We need a part that hangs a stepper motor beside a bearing housing, so that a short toothed belt can join their shafts under a printer's deck. With the housing's axis as datum, its 36 mm round lower face has four M3 threads on a 20.5 mm square and two 22 mm ball bearings that must not drop out, though their 12.5 mm inner rings must turn freely. The motor's axis lies 58.6 mm ahead; its flange is 42.3 mm square with a 22 mm pilot 2 mm high and M3 threads 4.5 mm deep on a 31 mm square, and it faces down, level with the housing's lower face. The belt is endless and has to be tightened, it pulls up to 24 N, the motor weighs 280 g, and a wall stands 25.5 mm behind the datum. Yearly need: 200.

Both faces lie in one plane, so a flat plate does the job, laser-cut from 3 mm mild steel and zinc-plated. All its holes come from one cut, which keeps housing and motor in line.

The hole under the bearings is 18.5 mm. It covers the outer ring by 1.75 mm all round, so the bearings can't fall out, and stays 3 mm clear of the inner ring.

An endless belt can't be shortened, so the motor slides. Its pilot hole and four screw holes are slots with 2 mm of travel along the line of the shafts, 1 mm to either side of 58.6. The pilot slot is 22.3 mm wide and keeps the motor in line while it moves.

At 3 mm the plate swallows the 2 mm pilot, and a 6 mm screw enters the motor by 3 of its 4.5 mm. The outline is 44 x 102 mm: it covers the motor's flange at both ends of the slide, and ends 20 mm behind the datum, clear of the wall.

CAD program (CadQuery, mm):

```python
"""Y motor plate."""

import cadquery as cq

CLEAR = {2: 2.4, 2.5: 2.9, 3: 3.4, 4: 4.5, 5: 5.5, 6: 6.6}
BEARING_RELIEF = 18.5
STEPPER_NEMA_P = 31  # pitch of the four screw holes
STEPPER_NEMA_PILOT = 22  # centring boss's diameter
HOUSING_D = 36
HOUSING_HOLES = 20.5
REDUCTION_SPAN, Y_PLATE, Y_PLATE_SLIDE = 58.6, (44, 102, 3), 2  # a belt of 200 mm

plate = (
    cq.Workplane("XY")
    .center(0, HOUSING_D / 2 + 2 - Y_PLATE[1] / 2)
    .rect(*Y_PLATE[:2])
    .extrude(Y_PLATE[2])
    .edges("|Z")
    .fillet(4)
)
housing_cuts = (
    cq.Workplane("XY")
    .circle(BEARING_RELIEF / 2)
    .rarray(HOUSING_HOLES, HOUSING_HOLES, 2, 2)
    .circle(CLEAR[3] / 2)
    .extrude(Y_PLATE[2])
)
# the motor slides to tighten its belt
motor = cq.Workplane("XY", origin=(0, -REDUCTION_SPAN, 0))
pilot_slot = motor.slot2D(
    Y_PLATE_SLIDE + STEPPER_NEMA_PILOT + 0.3, STEPPER_NEMA_PILOT + 0.3, 90
).extrude(Y_PLATE[2])
screw_slots = (
    motor.rarray(STEPPER_NEMA_P, STEPPER_NEMA_P, 2, 2)
    .slot2D(Y_PLATE_SLIDE + CLEAR[3], CLEAR[3], 90)
    .extrude(Y_PLATE[2])
)

result = plate.cut(housing_cuts).cut(pilot_slot).cut(screw_slots)
```
